- Hinge pin between a robot's leg and its ankle bar; the joint pitches by ±9° at every step and by ±14° at most.
- Datum: the inner face of the leg's fork, measured outward along the pin's axis.
- The fork is 8 thick with 3.2 mm holes. The ankle bar in its slot has a 3.1 mm hole.
- A retaining ring, bore 3.1 and 5 long, is locked on the pin from 8.2 to 13.2.
- On the inner side the pin must stop itself. A foot rail stands 9.7 mm from the datum there and tilts, so nothing may snag.
- Load: half the robot on one foot, 2.3 N across the pin.
- Dry indoor use; 12,000 a year.

With one end held by a ring, the other needs a head. At 12,000 a year a headed pin is formed from wire in a few blows, with no chips, in a soft steel made for it.

The holes set the shank at 3 mm. In double shear it sees 2.3/(2 × 7.1) = 0.2 MPa, so strength asks nothing. The shank is 13.4 mm long, which fills the ring and stands 0.2 mm out of it, so the ring grips over its whole length.

The head is 6 mm across, 1.4 mm high and domed. It bears well outside the 3.2 mm hole, keeps over 8 mm from the rail and has no edge to snag. A 0.3 mm chamfer at the other end leads the pin through fork, bar and ring. It is tumbled and nickel-plated against rust.

The part in CadQuery (millimetres):

```python
"""Ankle pin."""

import math

import cadquery as cq

CHAMFER = 0.3
PIN_D = 3
PIN_L = 13.4
PIN_HEAD_D = 6
PIN_HEAD_H = 1.4
PIN_RIM = 0.5

# Domed head: a sphere centred on the pin's axis
dome_h = PIN_HEAD_H - PIN_RIM
dome_r = ((PIN_HEAD_D / 2) ** 2 + dome_h**2) / (2 * dome_h)
mid_x = PIN_HEAD_D / 4
mid_z = -PIN_HEAD_H + dome_r - math.sqrt(dome_r**2 - mid_x**2)

result = (
    cq.Workplane("XZ")
    .moveTo(0, -PIN_HEAD_H)
    .threePointArc((mid_x, mid_z), (PIN_HEAD_D / 2, -PIN_RIM))
    .lineTo(PIN_HEAD_D / 2, 0)
    .lineTo(PIN_D / 2, 0)
    .lineTo(PIN_D / 2, PIN_L - CHAMFER)
    .lineTo(PIN_D / 2 - CHAMFER, PIN_L)
    .lineTo(0, PIN_L)
    .close()
    .revolve(360, (0, 0, 0), (0, 1, 0))
)
```
